Housing beside a vacuum pump that holds its oil and strips mist from the exhaust. Origin: pump axis at mid-cylinder; x away from the motor, y away from the tank, z up (mm).
- Cylinder flange at y −51, 0.9 gasket, M8 studs at x ±23, z ±54. Exhaust well 52 wide, z 1 to 45; oil must cover its ports, up to z 14.
- Motor: keep clear of radius 78 where x is below −127. Its capacitor, 40 across at y −68, z 58, reaches x −178; its lead duct reaches y −52, z 64, up to x −167. Oil coil: keep clear of radius 70 where x is below −45, save for its run to the port.
- Filter axis y −113, z 22: cartridge 50 × 150, closed end at x 43, nose O-ring 28.5 × 2 pushed into a seat by 43 N; demister 40 × 16 ahead of it.
- Cover at x 61.9, 0.9 gasket: M6 at y −141 and −71, z −3 and 59. Motor end: 51.9 plug, circlip DIN 472-52.
- M8 × 1 oil lines at (−46.2, −51.9, −65.2) and (61, −113, −21). Foot M8 at (0, −135, −80).
- M26 × 1.5 filler and level dome; M22 × 1.5 drain; spare M6 port, shut by a screw. Name plate 90 × 40 on the front.
- 0.6 bar, 80 °C, one-person lift. 3,000 a year.

The pump has to be lifted by one person, so this large hollow piece is aluminium. A356 casts pressure-tight, and a gravity die accepts the sand core that the inner rooms need. The die parts along the filter's axis, with 1.5° draft.

Most walls are 5 to 6 mm. On a panel 90 mm high, 0.6 bar gives about 0.06 × 90² / (2 × 5²) = 10 MPa, so casting flow sets the wall, not strength.

Oil lies in the low sump and the filter has its own room above. Gas rises at the motor end and must cross a 10 mm bulkhead, whose 30 mm bore opens in a cone; the cone guides the cartridge in and is its O-ring's seat. The mouth at the cover is 58 mm, wide enough to draw the 50 mm cartridge.

The window to the cylinder starts at z 17. Its sill dams oil 3 mm above the exhaust ports. The pick-up enters low, near the sump's floor.

CAD program (CadQuery, mm):

```python
"""Oil tank."""

from math import asin, cos, degrees, radians, sin, tan
import cadquery as cq


def polar(radius, angle, centre=(0, 0)):
    """(y, z) at an angle from the top, counted toward +y."""
    return centre[0] + radius * sin(radians(angle)), centre[1] + radius * cos(radians(angle))


AXIS_Z = 100
FOOT_H = 20
BASE = FOOT_H - AXIS_Z
DRAFT, STOCK = 1.5, 2
GASKET_GAP = 0.9
LEAD_IN, LEAD_ANGLE = 1.2, 30
FOOT_TAP = (8, 1.25, 12)
STUD_TAP = (8, 1.25, 18)
COVER_TAP = (6, 1, 14)
FILL_TAP, DRAIN_TAP, SPARE_TAP, PORT_TAP = (26, 1.5, 15), (22, 1.5, 15), (6, 1, 17), (8, 1, 17)
BORE = 70
ROTOR_D = 61
SEAL_GAP = 0.04
SEAL_LINE = -45
CENTRE = polar((BORE - ROTOR_D) / 2 - SEAL_GAP, SEAL_LINE + 180)
OIL_PORT = polar(31, 165)
FLANGE_Y = -51
FLANGE_W = 66
FLANGE_H = 128
STUDS = [(x, z) for x in (-23, 23) for z in (-54, 54)]
WELL_W = 52
WELL_R = 7
WALL, EDGE_R, PARTING = 5, 3, -113
TANK_LEFT, TANK_STEP, TANK_RIGHT, SUMP_RIGHT = -176, -113, 55, 53
TANK_FRONT, SUMP_FRONT, BAY_FRONT, RISER_BACK, TANK_BACK = -152, -143, -136, -60.5, -54
TANK_TOP, RISER_TOP, LEDGE, TANK_BOTTOM = 75, 67, -19, BASE + 1
TANK_PAD, COVER_PAD = FLANGE_Y - GASKET_GAP, 61
SCOOP_R, SCOOP_END = 81, -43
RIBS, RIB_X, RIB_PITCH, RIB_W = 6, -96, 29, 6
FILL_TILT = 40
SLANT = cq.Plane(cq.Vector(-149.5, -135, 52), cq.Vector(1, 0, 0), cq.Vector(0, *polar(1, -FILL_TILT)))
SPOT, FILL_SPOT, DOME_SPOT, DRAIN_SPOT, SPARE_SPOT = 1, 37, 34, 34, 16
FILL, MARK = SLANT.origin - SLANT.zDir * SPOT, (-144, TANK_FRONT, 9)
DRAIN, SPARE, DOME = (-157, -148, -61), (34.5, -143, -35), (TANK_LEFT + SPOT, PARTING, -55)
RETURN = (COVER_PAD, PARTING, -21)
WINDOW_H, WINDOW_Z = 24, 29  # its sill dams the well above the outlets
FILTER_AT = (PARTING, 22)
END_FACE, END_BORE, CLIP_EDGE, CLIP_W, CLIP_GROOVE, PLUG_T = -177.5, 52, 4.5, 2.15, 55, 6.5  # DIN 472 groove
END_DEPTH = CLIP_EDGE + CLIP_W + PLUG_T + 0.1
BULKHEAD, BULKHEAD_T, BULKHEAD_BORE, CONE_L, MOUTH_D = -109, 10, 30, 6, 58
DEMISTER_D = 40
DEMISTER_SEAT = -117
COVER_AT = (-106, 28)
COVER_W = 88
COVER_H = 80
COVER_R = 8
COVER_SCREWS = [(COVER_AT[0] + u, COVER_AT[1] + v) for u in (-35, 35) for v in (-31, 31)]
PANEL_W, PANEL_H, PANEL_Z, PANEL_DEPTH = 94, 50, 20, 0.8
TAG_AT = (3, TANK_FRONT + PANEL_DEPTH, 17)
TUBE_BEND = 12
COIL_R, COIL_PITCH, COIL_TURNS, COIL_START = 62, 8, 4, -78
COIL_LEAD = degrees(asin((CENTRE[0] - OIL_PORT[0] + TUBE_BEND) / (COIL_R - TUBE_BEND)))
COIL_ANGLE = 360 * COIL_TURNS - COIL_LEAD
FEED = (COIL_START + COIL_PITCH * COIL_ANGLE / 360, TANK_PAD, CENTRE[1] - COIL_R)
TANK_FOOT = (0, -135)
X, Y, Z = cq.Vector(1, 0, 0), cq.Vector(0, 1, 0), cq.Vector(0, 0, 1)


def facing(point, way):
    """A place whose z points that way."""
    across = way.cross(cq.Vector(way.z, way.x, way.y))
    return cq.Location(cq.Plane(cq.Vector(point), across, way))


def placed(body, *places):
    """Copies of a body, one at each place."""
    return cq.Workplane().newObject([body.val().moved(place) for place in places])


def turned(*profile):
    """A profile of (radius, z), revolved."""
    return cq.Workplane("XZ").polyline(profile).close().revolve(360, (0, 0, 0), (0, 1, 0))


def tube(outside, inside, length):
    return turned((inside / 2, 0), (outside / 2, 0), (outside / 2, length), (inside / 2, length))


def boss(points, way, d, height, taper=0):
    """Round bosses that stand on the points."""
    body = turned((0, 0), (d / 2, 0), (d / 2 - height * tan(radians(taper)), height), (0, height))
    return placed(body, *[facing(point, way) for point in points])


def bore(points, way, d, depth):
    """Flat-bottomed holes that go that way from the points."""
    return boss(points, way, d, depth)


def tap(points, way, d, pitch, depth):
    """Threaded holes, whose core ends in a drill's point."""
    core, end = (d - pitch) / 2, depth + 2 * pitch
    hole = turned((0, 0), (d / 2, 0), (d / 2, depth), (core, depth), (core, end), (0, end + core / tan(radians(70))))
    return placed(hole, *[facing(point, way) for point in points])


def lead_in(point, way, d, depth=LEAD_IN):
    """A cone at the mouth of a bore."""
    return boss([point], way, d + 2 * depth * tan(radians(LEAD_ANGLE)), depth + 1, LEAD_ANGLE)


def corners(left, right, bottom, top):
    return [(left, bottom), (right, bottom), (right, top), (left, top)]


def outline(points):
    return cq.Wire.makePolygon([cq.Vector(u, v, 0) for u, v in points], close=True)


def rounded(width, height, radius):
    """The outline of a rectangle with round corners."""
    wire = outline(corners(-width / 2, width / 2, -height / 2, height / 2))
    return wire.fillet2D(radius, wire.Vertices())


def tapered(plane, wire, height, taper):
    """An outline raised from a plane, narrowing with sharp corners."""
    end = wire.offset2D(-abs(height) * tan(radians(taper)), "intersection")[0]
    body = cq.Solid.makeLoft([wire, end.moved(cq.Location((0, 0, height)))])
    return cq.Workplane(obj=body.moved(cq.Location(plane)))


def drafted(side_view, trim):
    """A side view (x, z), drafted both ways from the tank's parting, and trimmed to a solid."""
    parting = cq.Plane.named("XZ", (0, PARTING, 0))
    wire = outline(side_view)
    depth = TANK_PAD - PARTING
    return tapered(parting, wire, depth, DRAFT).union(tapered(parting, wire, -depth, DRAFT)).intersect(trim)


def tank_block(side_view, end_view):
    section = [*end_view, (TANK_FRONT, LEDGE), (SUMP_FRONT, LEDGE - 2), (SUMP_FRONT, BASE), (end_view[0][0], BASE)]
    prism = cq.Workplane("YZ", origin=(TANK_LEFT - 1, 0, 0)).polyline(section).close().extrude(2 * (1 - TANK_LEFT))
    return drafted(side_view, prism)


def tank_outside():
    """The tank as the die forms it, with its machining stock."""
    slope = [SLANT.toWorldCoords((0, v)).toTuple()[1:] for v in (40, (TANK_FRONT - SLANT.origin.y) / cos(radians(FILL_TILT)))]
    tank = tank_block([(TANK_STEP, TANK_BOTTOM), (SUMP_RIGHT, TANK_BOTTOM), (SUMP_RIGHT, LEDGE - 18), (TANK_RIGHT, LEDGE - 11), (TANK_RIGHT, TANK_TOP), (TANK_STEP, TANK_TOP)],
                      [(TANK_BACK, TANK_TOP + 1), (TANK_FRONT + 11, TANK_TOP + 1), (TANK_FRONT, TANK_TOP - 13)])
    tank = tank.union(tank_block(corners(TANK_LEFT, 0, TANK_BOTTOM, RISER_TOP), [(RISER_BACK, slope[0][1]), *slope]))
    tank = tank.edges().filter(lambda e: abs(e.Center().y - PARTING) > 0.01).fillet(EDGE_R)

    # room for motor and coil
    scoop = turned((0, TANK_LEFT - 1), (SCOOP_R, TANK_LEFT - 1), (SCOOP_R, SCOOP_END - 2), (0, SCOOP_END + 2))
    tank = tank.cut(placed(scoop, facing((0, 0, 0), X)))

    # the last bay is deeper
    bay_w = RIB_PITCH - RIB_W - 2
    bay = outline(corners(SPARE[0] - bay_w / 2, SPARE[0] + bay_w / 2, LEDGE - 76, LEDGE - 6))
    tank = tank.cut(tapered(cq.Plane.named("XZ", (0, SUMP_FRONT, 0)), bay, SUMP_FRONT - BAY_FRONT, 5))

    rib_w = RIB_W + 0.4
    rib = tapered(cq.Plane.named("XZ", (0, SUMP_FRONT + EDGE_R + 1, 0)),
                  outline(corners(-rib_w / 2, rib_w / 2, TANK_BOTTOM + 1, LEDGE + 5)),
                  SUMP_FRONT - TANK_FRONT + EDGE_R + 1, 3)
    bevel = cq.Plane(cq.Vector(0, TANK_FRONT + 0.6, LEDGE), X, cq.Vector(0, -20, -1))
    rib = rib.cut(cq.Workplane(bevel).rect(200, 200).extrude(20))
    rib = rib.faces("<Y").edges().fillet(2)
    tank = tank.union(placed(rib, *[cq.Location((RIB_X + k * RIB_PITCH, 0, 0)) for k in range(RIBS)]))

    tank = tank.union(boss([(DRAIN[0], SUMP_FRONT + 2, DRAIN[2])], -Y, 32, SUMP_FRONT - DRAIN[1] + 3, 5))
    tank = tank.union(boss([(SPARE[0], BAY_FRONT, SPARE[2])], -Y, 15, BAY_FRONT - SPARE[1] + 1, 5))
    tank = tank.union(boss([MARK], -Y, 32, 0.4, 45))

    # sunk panel of the name plate
    panel = cq.Plane.named("XZ", (TAG_AT[0], TANK_FRONT, PANEL_Z))
    tank = tank.cut(tapered(panel, rounded(PANEL_W, PANEL_H, 2), -PANEL_DEPTH, 30))
    tank = tank.union(boss([(FEED[0], TANK_BACK - 4, FEED[2])], Y, 18, TANK_PAD - TANK_BACK + 5, 5))

    # pad for the cylinder
    flange = cq.Plane.named("ZX", (0, TANK_BACK, 0))
    tank = tank.union(tapered(flange, rounded(FLANGE_H + 2, FLANGE_W + 2, 7), TANK_PAD - TANK_BACK + 1, 10))

    # pad for the cover
    pad = (
        cq.Workplane("YZ", origin=(SUMP_RIGHT, *COVER_AT))
        .rect(COVER_W + 1, COVER_H + 4)
        .extrude(20)
        .edges("|X")
        .fillet(COVER_R + 2)
    )
    tank = tank.union(drafted(corners(0, COVER_PAD + 2.3, COVER_AT[1] - COVER_H / 2 - 1.6, COVER_AT[1] + COVER_H / 2 + 1.6), pad))
    tank = tank.union(boss([(SUMP_RIGHT, *RETURN[1:])], X, 18, COVER_PAD + 1 - SUMP_RIGHT))
    tank = tank.union(boss([(TANK_LEFT + 3, *FILTER_AT)], -X, END_BORE + 9, TANK_LEFT - END_FACE + 4, 5))

    # sole
    sole = (
        cq.Workplane("XY", origin=(TANK_FOOT[0], (TANK_FOOT[1] + PARTING) / 2, TANK_BOTTOM - 13))
        .slot2D(PARTING - TANK_FOOT[1] + 24, 24, 90)
        .extrude(20)
    )
    return tank.union(drafted(corners(-12, 12, BASE - 2, TANK_BOTTOM + 7), sole))


def room(start, end, *section, clear=SCOOP_R + WALL):
    """A hollow along x with that section (y, z), less what lies within a radius of the rotor's axis."""
    plane = cq.Workplane("YZ", origin=(start, 0, 0))
    rotor = cq.Workplane("YZ", origin=(start, 0, 0)).circle(clear).extrude(end - start)
    return plane.polyline(section).close().extrude(end - start).cut(rotor).edges().fillet(EDGE_R)


def tank_inside():
    """What the sand core forms."""
    front, low_front, back, floor, ceiling, top = TANK_FRONT + WALL, SUMP_FRONT + WALL, TANK_BACK - WALL, TANK_BOTTOM + WALL, LEDGE - 12, TANK_TOP - WALL - 1
    left, right, riser_back = TANK_LEFT + 9, SUMP_RIGHT - WALL - 1, RISER_BACK - WALL
    inside = room(left, SCOOP_END + 20, (low_front, floor), (riser_back, floor), (riser_back, ceiling), (low_front, ceiling))  # sump
    inside = inside.union(room(SCOOP_END - 20, 14, (low_front, floor), (-90, floor), (-90, ceiling), (low_front, ceiling)))
    inside = inside.union(room(SCOOP_END + WALL, right, (BAY_FRONT + WALL, floor), (back, floor), (back, 44), (-67, 44), (-78, 20), (-78, ceiling), (BAY_FRONT + WALL, ceiling), clear=1))  # behind the exhaust well
    inside = inside.union(room(left, BULKHEAD - BULKHEAD_T, (low_front, floor), (riser_back, floor), (riser_back, RISER_TOP - 6), (-113, RISER_TOP - 6),
                               (front, 31), (front, LEDGE + 8), (low_front, LEDGE)))  # riser
    inside = inside.union(room(BULKHEAD, TANK_RIGHT - WALL - 1, (low_front, ceiling + WALL), (back - 2, ceiling + WALL), (back - 2, top), (front + 8, top),
                               (front, top - 10), (front, LEDGE + 8), (low_front, LEDGE + 2)))  # filter room
    inside = inside.cut(room(SPARE[0] - RIB_PITCH / 2 - 1, COVER_PAD, *corners(front, BAY_FRONT + WALL, ceiling + 1, LEDGE - 1)))  # wall round the top of the deep bay

    neck = BULKHEAD_BORE / 2 - STOCK
    passage = turned((0, END_FACE - 20), (END_BORE / 2 - STOCK, END_FACE - 20), (END_BORE / 2 - STOCK, left + 10), (neck, left + 10), (neck, BULKHEAD - 5),
                     (neck + 3, BULKHEAD), (neck + 3, 30), (MOUTH_D / 2 - 3, 30), (MOUTH_D / 2, right), (MOUTH_D / 2, COVER_PAD + 20), (0, COVER_PAD + 20))
    inside = inside.union(placed(passage, facing((0, *FILTER_AT), X)))
    inside = inside.cut(placed(tube(END_BORE + 2 * WALL, END_BORE - 2 * STOCK, 7), facing((left - 1, *FILTER_AT), X)))

    # window to the exhaust well
    window = cq.Plane.named("ZX", (0, back - 1, WINDOW_Z))
    inside = inside.union(tapered(window, rounded(WINDOW_H, WELL_W, WELL_R), 20, 2))

    inside = inside.cut(bore([(x, TANK_BACK, z) for x, z in STUDS], -Y, 17, 24))
    inside = inside.cut(bore([(TANK_RIGHT, *at) for at in COVER_SCREWS], -X, 16, 15))
    inside = inside.cut(bore([(*TANK_FOOT, TANK_BOTTOM)], Z, 16, 18))
    return inside.cut(bore([(SPARE[0], BAY_FRONT, SPARE[2])], Y, 14, 7))


tank = tank_outside().cut(tank_inside())
machined = cq.Workplane().box(COVER_PAD - END_FACE, 200, 200, centered=False).translate((END_FACE, TANK_PAD - 200, BASE))
tank = tank.intersect(machined)
tank = tank.cut(tap([(x, TANK_PAD, z) for x, z in STUDS], -Y, *STUD_TAP))
tank = tank.cut(tap([(COVER_PAD, *at) for at in COVER_SCREWS], -X, *COVER_TAP))
tank = tank.cut(tap([(*TANK_FOOT, BASE)], Z, *FOOT_TAP))
for port, way in ((FEED, -Y), (RETURN, -X)):
    tank = tank.cut(tap([port], way, *PORT_TAP))
for port, out, spot, thread in ((DOME, -X, DOME_SPOT, FILL_TAP), (FILL, SLANT.zDir, FILL_SPOT, FILL_TAP), (DRAIN, -Y, DRAIN_SPOT, DRAIN_TAP), (SPARE, -Y, SPARE_SPOT, SPARE_TAP)):
    tank = tank.cut(bore([port], out, spot, 2 * SPOT))
    tank = tank.cut(tap([port], -out, *thread))
tank = tank.cut(bore([(END_FACE, *FILTER_AT)], X, END_BORE, END_DEPTH))
tank = tank.cut(lead_in((END_FACE, *FILTER_AT), X, END_BORE))
tank = tank.cut(bore([(END_FACE + CLIP_EDGE, *FILTER_AT)], X, CLIP_GROOVE, CLIP_W))
tank = tank.cut(bore([(DEMISTER_SEAT, *FILTER_AT)], -X, DEMISTER_D + 0.4, 3))
tank = tank.cut(bore([(BULKHEAD, *FILTER_AT)], -X, BULKHEAD_BORE, BULKHEAD_T))
tank = tank.cut(lead_in((BULKHEAD, *FILTER_AT), -X, BULKHEAD_BORE, CONE_L))  # guides the cartridge in, and is the seat of its O-ring

result = tank
```
